- Keeps a robot's wheel centred between the two side plates of its fork; one sits on each side of the wheel.
- Datum: the wheel's middle plane. The bearing's inner ring ends at 16 mm and the side plate's inner face is at 35 mm.
- A fixed steel axle of 9.525 mm passes through and is tightened by a nut, which clamps plates, spacers and inner rings into one stack.
- The inner ring's face is 15.6 mm across; the bearing's shield and outer ring beyond it must stay free.
- Dusty floor, no lubrication.
- Eight a year, for four wheels.

The part fills the 19 mm between bearing and side plate and carries the axle's clamping force. It stands still, so it needs strength in compression only. A ring turned from 6061 bar is enough if the nut's torque is limited.

The outside is 14 mm, 0.8 mm inside the inner ring's rim all round, so it cannot touch the shield. The 9.8 mm bore slides over the axle with 0.275 mm of play.

Edges are broken 0.4 mm inside and out, which leaves end faces from 10.6 to 13.2 mm diameter, or 49 mm². At 276 MPa yield they stand 13 kN of clamping. The axle is a 3/8-16 bolt, which pulls 14 kN in grade 2 and 22 kN in grade 5 when it is tightened to the usual 75 % of its proof load, and that would crush them. So the nut, which has a nylon insert and needs no high tension to stay put, is tightened to 15 N m and no more: at a friction factor of 0.2 that gives 8 kN, or 162 MPa on the end faces.

The length sets the wheel's place, so both ends are faced square on the lathe.

CAD program (OpenSCAD, mm):

```openscad
// Axle spacer. Z runs along the axle, away from the wheel; z = 0 is the end at the bearing, 16 mm from the wheel's middle plane.

$fn = 96;

BREAK = 0.4;  // lead-in chamfer on turned edges
HUB_W = 28;
HUB_PILOT = [36, 2];
POD_IN = 35;
HUB_END = HUB_W / 2 + HUB_PILOT[1];
SPACER_D = 14;
SPACER_BORE = 9.8;
AXLE_SPACER_LENGTH = POD_IN - HUB_END;

// A turned sleeve with a chamfer on each edge, outside and in the bore.
module sleeve(outside, bore, length) {
    ro = outside / 2;
    ri = bore / 2;
    rotate_extrude()
        polygon([
            [ri + BREAK, 0],
            [ro - BREAK, 0],
            [ro, BREAK],
            [ro, length - BREAK],
            [ro - BREAK, length],
            [ri + BREAK, length],
            [ri, length - BREAK],
            [ri, BREAK]
        ]);
}

sleeve(SPACER_D, SPACER_BORE, AXLE_SPACER_LENGTH);
```
